Beginners fly this drone into furniture, and a guard has to meet it before the propeller does. Measure u outboard from the rotor axis, v across and z above the floor, in mm.
- The guard plugs into a slot in the rotor pod: z 96.5 to 101.5, 38.6 wide, open outward, its back at u 4.5. The pod's outside is 22.5 in radius.
- Two 2 mm screws pass upward at (8, ±16.7). They clamp the root between the pod's two shells, which meet at z 100.
- An 11.2 mm upright tube stands on the rotor axis.
- The propeller sweeps 113 in radius. Its underside is at z 125 near the hub and 132 at the tip.
- Cover at least 100° of arc, centred on u. Stay within 155 of the axis.
- Load: a bump of 13 N inward at the middle of the rim, without breaking or touching the blade.
- Keep it light and let the downwash through.
- 120,000 a year.

I choose glass-filled nylon, since stiffness keeps the guard off the blade. It is one moulding: a root, three spokes and a rim of 127 mm radius over about 105°. The rim's inside is 12.5 mm beyond the blade tip.

The rim has to stand near blade height, but the root lies 30 mm lower, so the rails lie on a shallow dish. The rim is at z 129 in the middle and 117 at its ends, and the middle spoke passes about 8 mm under the tip. A mould can part along that dish without slides.

The bump gives 13 x 30 = 390 N mm at the middle spoke's root. There it is about 4 mm wide and 4.5 high, and sees about 31 MPa. Contact with the blade must be tested. Outward the spokes narrow to 2.6 mm.

The root fills the slot's height and is cored to a 1.8 mm floor. A hollow of 7.5 mm radius clears the tube.

CAD program (CadQuery, mm):

```python
"""Guard."""

import math
import cadquery as cq

POD_R = 22.5
GUARD_R, GUARD_HALF_ARC, GUARD_Z, GUARD_RISE = 127, 52, 98.3, (30.5, 11.5)
RAIL_W, RAIL_H = 3, 5.4
SPOKE_ROWS = [(20.8, 4.2, 4.2), (27, 4, 5.2), (38, 3.4, 5.6), (52, 3, 5.6), (76, 2.7, 5.3), (100, 2.6, 5), (118, 2.6, 4.8), (GUARD_R, 2.6, 4.6)]  # radius, width, height
GUARD_SLOT = (4.5, 19.3, 96.5, 101.5)  # its back, half width, floor and roof
GUARD_FIX = (8, 16.7)  # u and v of one screw; its twin is at -v
CLEAR = 2.3


def across(point):
    """A point of a pod, and its twin at -v."""
    return [point, (point[0], -point[1])]


def peg(x, y, z0, z1, d, draft=0.6):
    """A boss or a cored hole of diameter d at z0 that narrows toward z1."""
    length = abs(z1 - z0)
    return cq.Solid.makeCone(d / 2, d / 2 - length * math.tan(math.radians(draft)), length, cq.Vector(x, y, z0), cq.Vector(0, 0, z1 - z0))


def dish(u, v):
    """The height of a guard's middle."""
    return GUARD_Z + (GUARD_RISE[0] * u * u + GUARD_RISE[1] * v * v) / GUARD_R ** 2 * (0.8 + 0.2 * (u * u + v * v) / GUARD_R ** 2)


def rail_section(u, v, way, width, height):
    """A guard's rail: drafted sides and a rounded top."""
    tilt = dish(u + math.cos(way), v + math.sin(way)) - dish(u, v)
    p = [cq.Vector(u + s * math.cos(way), v + s * math.sin(way), dish(u, v) + tilt * s + h)
         for s, h in ((-width / 2, -height / 2), (width / 2, -height / 2), (width / 2 - 0.15, height / 2 - 0.6), (0, height / 2), (0.15 - width / 2, height / 2 - 0.6))]
    return cq.Wire.assembleEdges([cq.Edge.makeLine(p[0], p[1]), cq.Edge.makeLine(p[1], p[2]), cq.Edge.makeThreePointArc(*p[2:]), cq.Edge.makeLine(p[4], p[0])])


def root_outline(z, radius, bore, x, y, grow=0):
    """A disc cut off at x and at +-y, less its bore; grow moves every side outward."""
    radius, bore, x, y = radius + grow, bore - grow, x - grow, y + grow
    outer, inner = math.sqrt(radius ** 2 - y ** 2), math.sqrt(bore ** 2 - x ** 2)
    return (
        cq.Workplane("XY", origin=(0, 0, z))
        .moveTo(x, -inner)
        .lineTo(x, -y)
        .lineTo(outer, -y)
        .threePointArc((radius, 0), (outer, y))
        .lineTo(x, y)
        .lineTo(x, inner)
        .threePointArc((bore, 0), (x, -inner))
        .close()
    )


arc, (back, half, floor, roof) = math.radians(GUARD_HALF_ARC), GUARD_SLOT

# the root slides into the pod
guard = root_outline(floor, POD_R - 0.1, 7.5, back + 0.3, half - 0.2).extrude(roof - floor, taper=1)

# cored out
core = (POD_R - 2.6, 9.3, back + 2, GUARD_FIX[1] - 2.8)
guard = guard.cut(cq.Solid.makeLoft([
    root_outline(floor + 1.8, *core).val(),
    root_outline(floor + 1.8 + 5, *core, grow=5 * math.tan(math.radians(1))).val(),
], True))
for u, v in across(GUARD_FIX):
    guard = guard.cut(peg(u, v, roof, floor, CLEAR + 0.1))

for t in (-arc, 0, arc):
    guard = guard.union(cq.Solid.makeLoft([rail_section(r * math.cos(t), r * math.sin(t), t + math.pi / 2, w, h) for r, w, h in SPOKE_ROWS]))
turns = [(arc + 0.6 * RAIL_W / GUARD_R) * k / 6 for k in range(-6, 7)]
guard = guard.union(cq.Solid.makeLoft([rail_section(GUARD_R * math.cos(t), GUARD_R * math.sin(t), t, RAIL_W, RAIL_H) for t in turns]))
guard = guard.union(cq.Solid.makeLoft([rail_section(r, 0, math.pi / 2, w, 4) for r, w in ((GUARD_R - 9, 2), (GUARD_R - 5, 3.6), (GUARD_R - 2.5, 6), (GUARD_R - 0.6, 10))]))  # blend of the middle spoke
for side in (1, -1):  # blends inside the corners
    rows = [(r, side * (arc - (w - 2) / 2 / r), w) for r, w in ((GUARD_R - 8, 2), (GUARD_R - 5, 2.8), (GUARD_R - 2.5, 4), (GUARD_R - 0.6, 6))]
    guard = guard.union(cq.Solid.makeLoft([rail_section(r * math.cos(t), r * math.sin(t), t + math.pi / 2, w, 4) for r, t, w in rows]))

result = guard
```
